Two headlamps ride on the camera head of a pipe crawler and shine forward past it. One part holds both. Lengths run rearward from the head's front seam.

- Head: an aluminium cylinder of 72 mm, free from 22 to 85 mm, and smooth but for three countersunk M2.5 screws at 80.5, which hold its rear cap behind the seal. From 7 to 22 a clamp ring of 79 mm surrounds it. Nothing else may pierce it, because it is gas-tight.
- Lamps: their axes lie 49.5 mm to each side of the head's axis and 35.5 above it. Each has a plain neck, 26.94 mm across, from 68 to 110, with a thicker body ahead of 68, which begins at 38 and is up to 49 mm across.
- Each lamp weighs about 0.2 kg. The operator turns the pair level at assembly and replaces a lamp without removing the other.
- The head is raised by a small motor, so keep the mass down.
- Sewage, knocks against the pipe's wall.
- 60 a year.

Everything to be held is a parallel cylinder, so the part is a flat plate with three bores, cut from 15 mm of 6061 in one clamping. Only the three set-screw holes, which enter from the edges, need further clampings. The bores come out parallel, and the lamps point along the head's axis. A bent bracket would be lighter but would need aligning.

The large bore is 72.1 mm and slides over the head; the two lamp bores are 27 mm. The thicker lamp bodies stop against the plate's front face. The plate covers the rear cap's three screws. Set level with the head's surface, their flat heads would stand 0.1 mm proud at the edges, and the bore leaves only 0.05, so I ask the head's designer to countersink them 0.2 mm deeper. Their edges then lie 0.1 mm under the surface, and the plate slides over them.

Round the bores I leave 3.5 mm of wall, and between them a solid web that rises over the head. The web gives 8 mm of metal above the head, enough for an M4 set screw that presses on the housing without piercing it. One M3 set screw at the outer side of each eye holds a lamp. At the brief's 49.5 mm a lamp couldn't be replaced without removing the other: its body would reach to 36.4 mm from the head's axis and the clamp ring stands at 39.5, so it would stop there after 16 mm, and the plate would have to come off the head's rear with both lamps. So I set the lamps' axes 55 mm to each side, 5.5 more than the brief gives, and tell the lead engineer so. The bodies reach to 41.0 mm from the head's axis and pass the clamp ring by 1.5, so either lamp can be drawn out forward with the plate in place. The longer web adds about 12 g.

Set screws also let the plate be turned level before they are tightened. A hard knock may turn it on the head, and it is then set again.

The part in build123d (millimetres):

```python
"""Lamp carrier. z runs to the rear from the plate's front face, which lies 68 behind the head's front seam; x = y = 0 is the head's axis, and y points up."""

from build123d import *

LEAD_IN = 0.4
HEAD_R = 36
RING_R = 39.5
RING_W = 15
LAMP_AT = (55, 35.5)  # so far out that a lamp drawn forward passes the head's clamp ring
LAMP_NECK_D = 27
LAMP_EYE_R = 17
DOWN = (Align.CENTER, Align.CENTER, Align.MAX)
SIDES = (-1, 1)


def outline(plane, *corners):
    """A polygon; a corner's third number is its chamfer, or, if negative, its radius."""
    points = []
    for before, corner, after in zip(corners[-1:] + corners, corners, corners[1:] + corners[:1]):
        here = Vector(corner[:2])
        if len(corner) > 2 and corner[2] > 0:
            points += [here + (Vector(other[:2]) - here).normalized() * corner[2] for other in (before, after)]
        else:
            points.append(here)
    with BuildSketch(plane, mode=Mode.PRIVATE) as shape:
        with BuildLine():
            Polyline(*points, close=True)
        make_face()
        for u, v, size in (c for c in corners if len(c) > 2 and c[2] < 0):
            fillet(shape.vertices().sort_by_distance((u, v, 0))[0], -size)
    return shape.sketch


def hole(d, depth):
    Cylinder(d / 2, depth, align=DOWN, mode=Mode.SUBTRACT)


def seat(d, depth):
    """A reamed or bored hole with its lead-in."""
    hole(d, depth)
    Cone(d / 2, d / 2 + LEAD_IN, LEAD_IN, align=DOWN, mode=Mode.SUBTRACT)


LAMP_SCREW_PLACES = [Plane((s * (LAMP_AT[0] + LAMP_EYE_R), LAMP_AT[1], RING_W / 2), x_dir=(0, 0, 1), z_dir=(s, 0, 0)).location for s in SIDES]
RING_SCREW_PLACE = Plane((0, RING_R + 4.5, RING_W / 2), x_dir=(1, 0, 0), z_dir=(0, 1, 0)).location

x, y = LAMP_AT
with BuildPart() as carrier:
    with BuildSketch() as plan:
        Circle(RING_R)
        with Locations((-x, y), (x, y)):
            Circle(LAMP_EYE_R)
        add(outline(Plane.XY, (-x, RING_R + 4.5), (-x, y - 9), (-20, 5), (20, 5), (x, y - 9), (x, RING_R + 4.5)))
        fillet([v for v in plan.vertices() if abs(v.X) > 1 and abs(v.X) < x and v.Y > 1], 3.5)
    extrude(amount=RING_W)
    with Locations((0, 0, RING_W)):
        seat(2 * HEAD_R + 0.1, RING_W)
        with Locations((-x, y), (x, y)):
            seat(LAMP_NECK_D, RING_W)
    with Locations(*LAMP_SCREW_PLACES):
        hole(3, 6)
    with Locations(RING_SCREW_PLACE):
        hole(4, 10)

result = carrier.part
```
